- Carries the rear obstacle scanner of a warehouse robot on top of a plastic block.
- Datum: centre of the block's top face; "out" is towards the rear cover.
- Block: 96 wide, 26 from front to back, with two M5 threads, 15 deep, at ±37 on its centre line.
- Scanner: 170 g, foot 50 × 50, centred 14 inwards from the datum. Two M4 threads in the foot, at ±18, lie 29 inwards from the datum.
- The cover's inner face is 15 out; the battery's face is 43 in.
- The scanner's beam must stay level while driving.
- One per robot, 400 a year.

The scanner is deeper than the block and sits inwards of it, so its foot overhangs by 26. Its threads lie in that overhang, where M4 screws can go up from below without meeting the block.

A flat T does the job: a 50 × 50 field under the scanner and a bar of 88 × 22 along the block. Both end 11 out from the datum, 4 short of the cover. The inner edge lies 39 in, 4 short of the battery.

The scanner weighs 170 g, so 3 mm of DC01 steel is stiff enough to keep the beam level. With no bend, there is no bend angle that could tip the scanner. The plate is laser cut, tumbled to take off the burr and zinc plated.

Two 5.5 holes at ±37 take the screws into the block. They lie outside the scanner's foot, so the plate comes off with the scanner still on it.

The part in CadQuery (millimetres):

```python
"""Scanner plate. Its origin is under the robot's middle. Its bar lies on the charge block, and the rear scanner stands on it."""

import cadquery as cq

SCAN_Y = -413
SCANNER = (50, 50, 34)
SCANNER_SCREW = (18, 15, 30)
CHARGE_Y = 427
PERCH_BAR = (88, 22)
PERCH_SCREW_X = 37
SMALL_T = 3
PASS = {3: 3.4, 4: 4.5, 5: 5.5, 6: 6.6, 8: 9, 10: 11}
SIDES = (1, -1)
PERCH_SCREWS = [(s * PERCH_SCREW_X, CHARGE_Y) for s in SIDES]

bar = (
    cq.Workplane("XY", origin=(0, CHARGE_Y, 0))
    .box(*PERCH_BAR, SMALL_T, centered=(True, True, False))
    .edges("|Z")
    .fillet(4)
)

result = (
    cq.Workplane("XY", origin=(0, -SCAN_Y, 0))
    .box(*SCANNER[:2], SMALL_T, centered=(True, True, False))
    .edges("|Z")
    .fillet(4)
    .union(bar)
    .faces(">Z")
    .workplane(origin=(0, 0, 0))
    .pushPoints(PERCH_SCREWS)
    .hole(PASS[5])
    .faces(">Z")
    .workplane(origin=(0, 0, 0))
    .pushPoints([(s * SCANNER_SCREW[0], -SCAN_Y - SCANNER_SCREW[1]) for s in SIDES])
    .hole(PASS[4])
)
```
